At 9,270 rpm this is the fastest gear in a small robot's drive. It sits on a 2 mm motor shaft that ends 7 mm from the motor's front face. From 2.2 to 6.1 mm off that face the shaft has a light straight knurl, 2.06 mm across. A fixed boss takes up the first 1.6 mm.

It drives a PA6 crown gear of 29 teeth, module 0.5, whose axis crosses the motor's 10.45 mm from that face and which must turn 2.9 times slower. The crown's teeth lie between 7 and 8.2 mm from their own axis; their tips are 2.25 mm and their roots 3.3 mm from the motor's axis. A stalled motor gives 8 mN·m, and one reversed at full speed up to 15 mN·m for a moment; the pinion mustn't slip. We fit 100,000 a year, with simple tools, into a greased case.

The ratio fixes ten teeth. So few would be weak at the root, so they are shifted outward by 0.3 module. That makes the pinion 6.3 mm across and leaves 0.15 mm to the crown's roots.

It is acetal, which runs well on the nylon crown, and injection moulded. The teeth lie wholly in one half of the mould; the other half shapes only an end face and the bore's lead-in there.

A press fit needs no screw or glue. The bore is 1.95 mm with +0.07/0 mm, so it is always 0.04 to 0.11 mm smaller than the knurl. About 1 mm of wall remains under the teeth. The grip of the loosest fit, warm and relaxed, is estimated at 17 mN·m, twice the stall torque but only 1.1 times the peak of a reversal, and is still to be tested.

The crown uses only 1.2 mm of the tooth length. The pinion is nevertheless 4.5 mm long, for grip on the shaft. Set 0.3 mm off the boss, it ends 0.6 mm short of the shaft's tip. Small lead-ins at both ends of the bore help it start.

The model, in build123d:

```python
"""Motor pinion, along z from its motor end, which sits 1.9 mm off the motor's front face."""

from collections import namedtuple
from math import acos, cos, pi, radians, sin, tan
from build123d import *

pressure_angle = 20
backlash = 0.1
Form = namedtuple("Form", "module teeth shift addendum dedendum full_round", defaults=[False])
motor_form = Form(0.5, 10, 0.3, 1, 1.25)
motor_pinion_length = 4.5
motor_pinion_bore = 1.95


def turned(points):
    """A solid of revolution about z from (radius, z) corners."""
    with BuildPart() as solid:
        with BuildSketch(Plane.XZ):
            with BuildLine():
                Polyline(*points, close=True)
            make_face()
        revolve(axis=Axis.Z)
    return solid.part


def bore(d, z0, z1, mouth=0.2):
    """A parallel through bore with a lead-in at both ends."""
    r = d / 2
    return turned([(0, z0), (r + mouth, z0), (r, z0 + mouth), (r, z1 - mouth), (r + mouth, z1), (0, z1)])


def involute(angle):
    return tan(angle) - angle


def half_tooth(form, radius):
    """Half the angle that a tooth spans at this radius, backlash taken off."""
    module, teeth, shift = form[:3]
    alpha, pitch_r = radians(pressure_angle), module * teeth / 2
    thickness = module * (pi / 2 + 2 * shift * tan(alpha)) - backlash / 2
    return thickness / (2 * pitch_r) + involute(alpha) - involute(acos(min(1, pitch_r * cos(alpha) / radius)))


def root_of(form):
    return form.module * (form.teeth / 2 - form.dedendum + form.shift)


def spur(form, z, phase=0.0):
    """Involute teeth with rounded roots at height z; phase 0 puts a tooth on +x, 0.5 a gap."""
    teeth = form.teeth
    tip_r, root_r = form.module * (teeth / 2 + form.addendum + form.shift), root_of(form)
    half_gap = pi / teeth - half_tooth(form, root_r)
    foot_r = root_r * cos(half_gap) / (1 - sin(half_gap)) if form.full_round else root_r + form.module / 4
    radii = [foot_r + (tip_r - foot_r) * k / 5 for k in range(6)]
    with BuildSketch(Plane.XY.offset(z)) as wheel:
        with BuildLine():
            for n in range(teeth):
                def at(r, turn):
                    angle = 2 * pi * (n + phase) / teeth + turn
                    return r * cos(angle), r * sin(angle)
                rising = [at(r, -half_tooth(form, r)) for r in radii]
                falling = [at(r, half_tooth(form, r)) for r in reversed(radii)]
                Spline(*rising)
                ThreePointArc(rising[-1], at(tip_r, 0), falling[0])
                Spline(*falling)
                ThreePointArc(falling[-1], at(root_r, pi / teeth), at(foot_r, 2 * pi / teeth - half_tooth(form, foot_r)))
        make_face()
    return wheel.sketch


with BuildPart() as pinion:
    extrude(spur(motor_form, 0), amount=motor_pinion_length)
    add(bore(motor_pinion_bore, 0, motor_pinion_length), mode=Mode.SUBTRACT)

result = pinion.part
```
